A child winds a toy crane's hook by this grip, which stands square on a flat steel arm, 20 mm from the shaft. The arm is 1.2 mm thick and has a 2.8 mm hole for it. Measured from the arm's outer face, up to 40 mm is free in front; behind the arm's inner face, fixed axle ends pass at 2 mm. The heaviest load asks for 1.6 N at the grip, at worst on its very tip. The joint must never come loose, and the free end may not be sharp. One goes into each of 20,000 sets a year.

The grip is a plain 4 mm pin, 25 mm long, enough for two fingertips. It is headed from C10C wire in one piece with a thinner tail. This steel is soft enough to be riveted afterwards.

The tail fills the arm's 2.8 mm hole and is closed to a head 4 mm across and 0.7 mm high. That leaves 1.3 mm to the axle ends. The tail is the weakest section: 1.6 N on the tip make 1.6 x 25 = 40 N mm, and with a modulus of 2.16 mm³ the stress is 19 MPa. The shoulder of the 4 mm shank bears on the arm and keeps the grip square.

The free end is rounded to 1.5 mm.

The part in OpenSCAD (millimetres):

```openscad
// Crank handle.

$fn = 96;

ARM_T = 1.2;
RIVET_PLAY = 0.15;  // the tail is so much under its hole until riveting swells it
HANDLE_D = 4;
HANDLE_LENGTH = 25;
HANDLE_NOSE_R = 1.5;
TAIL_D = 2.8;
TAIL_HEAD_D = 4;
TAIL_HEAD_H = 0.7;
tail_length = ARM_T;
riveted = true;
eps = 0.01;

// A rod standing on z = 0, its top edge rounded by r
module rounded_rod(d, h, r) {
    rotate_extrude()
        polygon(concat(
            [[0, 0], [d / 2, 0]],
            [for (a = [0 : 3.75 : 90]) [d / 2 - r + r * cos(a), h - r + r * sin(a)]],
            [[0, h]]
        ));
}

module handle() {
    rounded_rod(HANDLE_D, HANDLE_LENGTH, HANDLE_NOSE_R);

    // tail, run a little into the handle and the head
    tail_end = tail_length + (riveted ? eps : 0);
    translate([0, 0, -tail_end])
        cylinder(d = riveted ? TAIL_D : TAIL_D - RIVET_PLAY, h = tail_end + eps);

    if (riveted)
        translate([0, 0, -tail_length])
            mirror([0, 0, 1])
                rounded_rod(TAIL_HEAD_D, TAIL_HEAD_H, TAIL_HEAD_H - 0.2);
}

handle();
```
